- Casing of a small centrifugal pump for spray liquid: 12 L/min, up to 3.2 bar.
- Datum: the motor's mounting face, z toward the inlet, mm.
- Motor: a 58 mm flange, and a 40 mm register with an O-ring that enters 4 mm.
- Impeller: 37 mm across, from z 5 to 16.5, at 13,000 rpm.
- The inlet end plugs into a 28 mm bore, 13 deep with a lead-in, and seals on an O-ring 25 x 2.
- Four M4 x 45 screws on a 49 mm circle pass the motor's 4 mm flange and this casing, and need at least 8 mm of thread beyond.
- Outlet: a push-in fitting, M12 x 1.5 with 8 mm of thread, which is coated with sealant and needs no flat seat, square to the axis.
- Water with crop chemicals; 0 to 40 °C.
- 800 a year.

Everything but the outlet and the screws is round about one axis, so I turn it from acetal bar, which doesn't corrode and holds a sealing bore.

The chamber is 40 mm across, which also fits the motor's register, and 18 mm deep. That leaves 1.5 mm round the impeller and over its vanes. The body is 58 mm across to match the motor, and 32 mm long, so the M4 screws keep 9 mm for their thread.

Between chamber and outside there are 9 mm of wall, enough for the fitting's 8 mm of thread. The outlet stands at z 11, where its hole opens into the chamber and clears the register by 1 mm. The screw holes have 2.25 mm of wall on each side. At 3.2 bar the chamber's end load is about 400 N, 100 N a screw.

The inlet spigot is 27.9 mm across and 12 mm long. Its groove is 3 mm wide and 25 mm across at the bottom, and a 16 mm bore leads to the impeller's eye.

The model, in CadQuery:

```python
"""Pump housing."""

import cadquery as cq

CLEAR = {3: 3.4, 4: 4.5, 5: 5.5, 6: 6.6, 8: 8.4}
LEAD_IN = 0.5
GLAND_D, GLAND_PLAY, SPIGOT_LENGTH, SEAL_GROOVE, SEAL_BORE = 28, 0.1, 12, (3.5, 6.5), 25  # ISO 3601-2, for an O-ring 25 x 2
PUMP_D, PUMP_LENGTH, PUMP_CHAMBER, PUMP_PCD, PUMP_PORT_Z, PUMP_INLET = 58, 32, (40, 18), 49, 11, 16


def spigot(shoulder):
    """From a shoulder to its tip: it plugs into a 28 mm bore, with a groove for the O-ring."""
    r, (near, far) = (GLAND_D - GLAND_PLAY) / 2, SEAL_GROOVE
    return [
        (radius, shoulder + along)
        for radius, along in (
            (r, 0),
            (r, near),
            (SEAL_BORE / 2, near),
            (SEAL_BORE / 2, far),
            (r, far),
            (r, SPIGOT_LENGTH - 1),
            (r - 1, SPIGOT_LENGTH),
        )
    ]


PUMP_PROFILE = [
    (PUMP_CHAMBER[0] / 2 + LEAD_IN, 0),
    (PUMP_D / 2, 0),
    (PUMP_D / 2, PUMP_LENGTH - LEAD_IN),
    (PUMP_D / 2 - LEAD_IN, PUMP_LENGTH),
    *spigot(PUMP_LENGTH),
    (PUMP_INLET / 2, PUMP_LENGTH + SPIGOT_LENGTH),
    (PUMP_INLET / 2, PUMP_CHAMBER[1]),
    (PUMP_CHAMBER[0] / 2, PUMP_CHAMBER[1]),
    (PUMP_CHAMBER[0] / 2, LEAD_IN),
]
FITTING_THREAD = 12


def make_pump_housing():
    body = cq.Workplane("XZ").polyline(PUMP_PROFILE).close().revolve(360, (0, 0, 0), (0, 1, 0))
    screws = (
        cq.Workplane("XY")
        .polarArray(PUMP_PCD / 2, 45, 360, 4)
        .circle(CLEAR[4] / 2)
        .extrude(PUMP_LENGTH)
    )
    port = (
        cq.Workplane("YZ", origin=(PUMP_D / 2, 0, PUMP_PORT_Z))
        .circle(FITTING_THREAD / 2)
        .extrude(-12)
    )
    return body.cut(screws).cut(port)


result = make_pump_housing()
```
